- Rocks a toy robot's arm by 18.5° each way as its body twists by 15°, and lets the arm slip when forced.
- Datum: shoulder axis, at the inner end of the arm's hollow journal; x toward the robot's middle.
- Ball: 4.5 mm steel, fixed to the base, 21.7 mm above the axis and at x = 2.2 in mid-swing. At full twist it lies 7.2 mm to one side and at x = 3.2.
- Journal: a 4.7 mm post on the axis, and two opposite ramp notches, above and below it in mid-swing, 0.6 mm deep, with 50° flanks, at radii 3.4 to 6.2.
- Spring: 6 mm across, about 6.5 N, pushing toward the journal from x = 2.
- A lamp's plug, 2.8 × 3 mm, passes in front of the post, 4.1 mm from the axis. Its wires stay there.
- Arm stops: 21° each way.
- Shell: the journal turns in its bearing, 14.4 mm wide inside and 17.6 mm outside, which ends at x = −0.15. The lever holds the arm in it. The shell's wall reaches in to x = 0.2 at 12.9 mm above and 8.3 mm in front of the axis, where the lever passes at full swing.
- Slip wanted: about 80 mN m.
- 400,000 a year, the same for left and right arms.

The ball slides and rolls in this lever at every sway, so I choose acetal, which wears little on greased steel.

- The fork's slot is 4.8 mm wide, 0.15 mm clear on each side of the ball. At full twist the ball stands √(21.7² + 7.2²) ≈ 23 mm from the axis, so the prongs run to 24.7 mm.
- The ball also moves 1 mm inward. The prongs therefore reach in to x = 4.75, while the hub is only 2 mm thick, to leave the spring its room.
- Two ramp teeth lie in the journal's notches. At 80 mN m the ball pushes with 80/21.7 = 3.7 N, then the teeth climb out.
- Slipped, arm and lever can stand 21 + 18.5 = 39.5° apart. Curved slots reach that far each way, so the wires aren't sheared.
- The hub is 16.8 mm across. It overlaps the end of the shell's bearing by 1.2 mm all round and so holds the arm in.
- With a flat outer face the lever wouldn't clear the shell: at full swing forward its outer edge, 15 mm up from the axis, would run 0.2 mm into the wall. The face is therefore set back by 0.6 mm wherever it lies more than 9 mm from the axis, out to the tip, which leaves 0.4 mm clear. The prongs are then 4.15 mm deep, and the ball's middle stays at least 1.5 mm inside their edges, or 1 mm while the teeth are out of their notches and hold the lever 0.6 mm further in.

The slip torque is to be tested.

The part in build123d (millimetres):

```python
"""Shoulder lever. z = 0 lies on the journal's end and the lever stands along +Y; its fork straddles the ball on the base.
z runs away from the robot's middle, against the brief's x.
A spring keeps its two dogs in the journal's notches; forced out, they drop back when the arm next meets a stop."""

import math
from build123d import *

TWIST = 15
SWING = 18.5
DRAFT = 1
FINE_DRAFT = 0.6  # inside the fork
THIN = 1.4  # width of a prong
PLAY = 0.15  # on each side of the ball
SEAT = 2
JOURNAL_X = 30.2
ARM_STOP = SWING + 2.5
LEVER_R = 8.4
LEVER_DOGS = (3.4, 6.2)
SET_BACK_R, SET_BACK = 9, 0.6  # beyond this radius the outer face is set back, to clear the shell's wall
PLUG_WAY = (3.1, 3.4)
LEVER_WAY = 4.9
SLIDE = 0.11
BALL_X = 28
BALL_D = 4.5
LEVER_L = BALL_X * math.sin(math.radians(TWIST)) / math.tan(math.radians(SWING))
SLOT_HALF = BALL_D / 2 + PLAY
SPRING_POST_R = 2.35
DOG_H, DOG_FLANK = 0.6, 50  # the arm is to slip at about 0.08 N m


def tan(angle):
    return math.tan(math.radians(angle))


def outline(corners, plane=Plane.XY, grow=0.0):
    """A closed wire through corners (x, y) or (x, y, radius), pushed outward by grow."""
    points = [Vector(*c[:2]) for c in corners]
    sense = math.copysign(1, sum(a.cross(b).Z for a, b in zip(points, points[1:] + points[:1])))
    stops = []
    for k, p in enumerate(points):
        come, go = (p - points[k - 1]).normalized(), (points[(k + 1) % len(points)] - p).normalized()
        turn = math.atan2(come.cross(go).Z, come.dot(go))
        p += (come + go).normalized().cross(Vector(0, 0, sense)) * (grow / math.cos(turn / 2))
        if len(corners[k]) > 2:
            radius = max(corners[k][2] + grow * math.copysign(1, turn * sense), 0.2)
            back = radius * math.tan(abs(turn) / 2)
            stops.append([p - come * back, p + (go - come).normalized() * (radius / math.cos(turn / 2) - radius), p + go * back])
        else:
            stops.append([p])
    stops = [[plane.from_local_coords(p) for p in stop] for stop in stops]
    edges = []
    for stop, after in zip(stops, stops[1:] + stops[:1]):
        edges += [Edge.make_three_point_arc(*stop)] if len(stop) > 1 else []
        edges.append(Edge.make_line(stop[-1], after[0]))
    return Wire(edges)


def sketch(corners, plane=Plane.XY, grow=0.0):
    return Face(outline(corners, plane, grow))


def prism(corners, plane, height, draft=DRAFT, grow=0.0):
    """The outline, drawn from its plane over height (against the normal if negative) and narrowing by the draft."""
    with BuildPart() as feature:
        if draft:
            loft([sketch(corners, plane, grow), sketch(corners, plane.offset(height), grow - abs(height) * tan(draft))], ruled=True)
        else:
            extrude(sketch(corners, plane, grow), amount=height, dir=plane.z_dir)
    return feature.solid()


def oblong(x0, x1, y0, y1, *radius):
    return [(x, y, *radius) for x, y in ((x0, y0), (x1, y0), (x1, y1), (x0, y1))]


def mirrored(corners):
    """An outline from its right half."""
    return corners + [(-x, *rest) for x, *rest in corners[::-1]]


def dogs(plane, count, inner, outer, grow=0.0):
    """A clutch's ramp teeth, standing on a plane; the first lies on the plane's X. Grown, they are its notches."""
    top, foot = 0.4 + grow, 0.4 + grow + DOG_H / tan(DOG_FLANK)
    section = [(-foot, 0), (foot, 0), (top, DOG_H + grow), (-top, DOG_H + grow)]
    return [Location(plane) * Rot(0, 0, k * 360 / count) * prism(section, across(inner - 2 * grow), outer - inner + 4 * grow, 0) for k in range(count)]


def across(x):
    """The plane square to the lever's X at x; its coordinates are y and z."""
    return Plane.YZ.offset(x)


def level(z):
    return Plane.XY.offset(z)


deep, prong, top = JOURNAL_X - BALL_X + BALL_D / 2 + 0.3, SLOT_HALF + THIN, LEVER_L + 3
with BuildPart() as lever:
    add(prism(mirrored([(LEVER_R, -LEVER_R, LEVER_R - 0.2), (LEVER_R, 4, 8), (prong, 13, 6), (prong, top, 0.6)]), Plane.XY, -SEAT))
    add(prism(oblong(-prong + 0.05, prong - 0.05, 6, top - 0.05, 0.55), level(-SEAT), SEAT - deep))
    add(prism(oblong(-SLOT_HALF, SLOT_HALF, 5, top + 1), level(-SEAT), -4, -FINE_DRAFT), mode=Mode.SUBTRACT)
    add(prism(oblong(-SLOT_HALF, SLOT_HALF, LEVER_L - 3.3, top + 5, 1.5), level(0), -SEAT, 0), mode=Mode.SUBTRACT)
    add(dogs(Plane.XY.rotated((0, 0, 90)), 2, *LEVER_DOGS))
    with BuildSketch():  # the bore, and a slot for the lamp's plug and wires on either side
        Circle(SPRING_POST_R + SLIDE)
        for turn in (0, 180):
            SlotArc(Edge.make_circle(LEVER_WAY, Plane.XY, turn - ARM_STOP - SWING, turn + ARM_STOP + SWING), PLUG_WAY[0])
    extrude(amount=-SEAT, mode=Mode.SUBTRACT)
    with BuildSketch():  # the outer face beyond the hub
        Circle(2 * LEVER_L)
        Circle(SET_BACK_R, mode=Mode.SUBTRACT)
    extrude(amount=-SET_BACK, mode=Mode.SUBTRACT)

result = lever.part
```
